- Closes the front of a machine cabinet. Service staff take it off by hand, without tools.
- Datum: the cabinet's front left corner on the floor; x right, y rearward, z up; mm.
- Two hanging strips, 36 wide, are welded inside it at x 47 and 1,203. They bear on the frame at y 0 and run from the panel's bottom to its top. To come off, the panel rises 11.
- Neighbours: a side panel ends at x 22, another cabinet begins at x 1,266, and a cover's lower edge is at z 800. The floor must stay open for castors up to z 25.
- Two bought snap-in recessed pulls need openings of 110 x 35 in 1.5 sheet, and 18 of depth.
- An earth stud (4 mm hole) must be reachable from inside.
- One person lifts it: 15 kg at most.
- 60 a year.

One person must lift a sheet that covers more than a metre, so it has to be thin and still feel stiff. I fold a shallow pan from 1.5 mm DC01, 1,239 x 725 mm, with 22 mm flanges on all four sides. Face and flanges come to about 11.4 kg.

The flanges do three jobs. They stiffen the edges, they give the hanging strips a top and a bottom to be welded to, and their depth leaves room for pulls that reach 18 mm in. The corners are relieved, so the four bends don't meet.

The panel spans x 23 to 1,262 and z 30 to 755. Raised by 11 mm it ends at 766, well under the cover.

The pulls sit at x 270 and 1,000, at a height of 600. Their middle is within 8 mm of the panel's, so it hangs level in both hands. The earth stud's hole is in the bottom flange, out of sight.

Laser cutting and a press brake need no tooling of its own. White powder coat finishes it.

The part in CadQuery (millimetres):

```python
"""Scanner front panel."""

import cadquery as cq

SHEET = 1.5
PANEL_DEPTH = 22
PANEL_FOOT = 30
PANEL_TOP = 755
SCANNER_PANEL_X = (23, 1262)
PULL_Z = 600
PULL_CUT = (110, 35)
SCANNER_PULL_X = (270, 1000)
EARTH_STUDS = {"scanner front panel": (700, -9, PANEL_FOOT)}


def block(x0, x1, y0, y1, z0, z1, edges, radius):
    """A box between two corners, with some edges rounded."""
    return (
        cq.Workplane("XY", origin=(x0, y0, z0))
        .box(x1 - x0, y1 - y0, z1 - z0, centered=False)
        .edges(edges)
        .fillet(radius)
    )


def pan(face, rim, u0, u1, v0, v1, thick=SHEET):
    """A face across y with four flanges that reach to rim; v is z. The corners are relieved."""
    inset = 2 * thick + 2
    a0, a1 = v0 + inset, v1 - inset
    sides = block(u0, u1, face, rim, a0, a1, "|Z and <Y", 2 * thick).cut(
        block(u0 + thick, u1 - thick, face + thick, rim, a0, a1, "|Z and <Y", thick)
    )
    b0, b1 = u0 + inset, u1 - inset
    ends = block(b0, b1, face, rim, v0, v1, "|X and <Y", 2 * thick).cut(
        block(b0, b1, face + thick, rim, v0 + thick, v1 - thick, "|X and <Y", thick)
    )
    return sides.union(ends)


pull_cutouts = (
    cq.Workplane("XZ", origin=(0, -PANEL_DEPTH + 2, 0))
    .pushPoints([(u, PULL_Z) for u in SCANNER_PULL_X])
    .rect(*PULL_CUT)
    .extrude(4)
    .edges("|Y")
    .fillet(1)
)

earth_hole = (
    cq.Workplane("XY", origin=EARTH_STUDS["scanner front panel"])
    .circle(4 / 2)
    .extrude(SHEET)
)

panel = (
    pan(-PANEL_DEPTH, 0, *SCANNER_PANEL_X, PANEL_FOOT, PANEL_TOP)
    .cut(pull_cutouts)
    .cut(earth_hole)
)

result = panel
```
